In a robotic mower the cutting unit slides up and down two rods, driven by a lead screw between them. This part ties the tops together. Datum: midway between the rods, level with their top ends, in mm.
- Rods: 10 diameter at x ±42, tapped M4 in their ends.
- Two frame pillars end at z 0, x ±60, with 2.9 holes for thread-forming screws.
- The screw's plain end, 5 diameter, turns at x 0 and reaches z +3. It needs steadying sideways only.
- The sliding unit's bushes, round the rods, must be stopped at z −3. The motor can push them up with 150 N.
- Side forces from the blades must pass from the rods to the pillars.
- Room between the lid's walls: 140 long.
- Dry, sealed space; 60,000 a year.

One moulding can do all three jobs if its material also works as a bearing. Acetal does, so the lead screw's end turns straight in a 5.2 mm hole with no bush.

The plate is 138 × 24 mm and 3 mm thick. A skirt runs round it below, and two ribs 7 mm high run along the top past both pillars, so it stays stiff between rods and pillars without a thick section that would sink.

Each rod enters a boss 3 mm deep and is drawn up by an M4 screw, so the plate rests on the rods' ends. Screws of 3.5 mm hold it to the pillars.

The undersides of the bosses lie at z −3 and are the upper stop. The motor's 150 N arrive there right round the rods, 75 N at each, and hardly bend the plate.

The model, in CadQuery:

```python
"""Bridge. Ties the rods' tops to the frame's pillars, and bears the lead screw's upper end; z = 0 rests on the rods."""

import math
import cadquery as cq

WALL = 3  # the plate's thickness
DRAFT = 1
SLIGHT = 0.6
CLEAR = {2.9: 3.2, 3: 3.4, 3.5: 3.9, 4: 4.5, 4.2: 4.6}
HEIGHT_TRAVEL = 20
ARM_Z = 147
BUSH_LENGTH = 30
PILLAR_X = 60
GUIDE_X = 42
GUIDE_D = 10
GUIDE_Z = (117, 200)


def slope(degrees):
    return math.tan(math.radians(degrees))


def plan(grow=0.0):
    return cq.Sketch().rect(2 * PILLAR_X + 18 + 2 * grow, 24 + 2 * grow).vertices().fillet(6 + grow)


def peg(x, y, d, z0, z1, draft=DRAFT):
    """A round prism."""
    height = abs(z1 - z0)
    return cq.Workplane(
        obj=cq.Solid.makeCone(
            d / 2, d / 2 - height * slope(draft), height, cq.Vector(x, y, z0), cq.Vector(0, 0, math.copysign(1, z1 - z0))
        )
    )


stop = ARM_Z + BUSH_LENGTH + HEIGHT_TRAVEL - GUIDE_Z[1]
underside = cq.Workplane("XY", origin=(0, 0, stop))

part = underside.placeSketch(plan()).extrude(WALL - stop, taper=DRAFT).faces(">Z").edges().fillet(1.5)
part = part.cut(underside.placeSketch(plan(-2)).extrude(-stop, taper=DRAFT))

for side in (1, -1):
    part = part.union(peg(side * GUIDE_X, 0, GUIDE_D + 4.5, 0, stop))

ribs = (
    cq.Workplane("XY", origin=(0, 0, WALL - 1))
    .pushPoints([(0, -7), (0, 7)])
    .rect(2 * (PILLAR_X + 3), 2.2)
    .extrude(8, taper=SLIGHT)
)
part = part.union(ribs)

for side in (1, -1):
    part = part.cut(peg(side * GUIDE_X, 0, GUIDE_D + 0.05, 0, stop, -DRAFT))

part = part.cut(cq.Workplane("XY").pushPoints([(-GUIDE_X, 0), (GUIDE_X, 0)]).circle(CLEAR[4] / 2).extrude(WALL))
part = part.cut(cq.Workplane("XY").circle(5.2 / 2).extrude(WALL))
part = part.cut(cq.Workplane("XY").pushPoints([(-PILLAR_X, 0), (PILLAR_X, 0)]).circle(CLEAR[3.5] / 2).extrude(WALL))

result = part
```
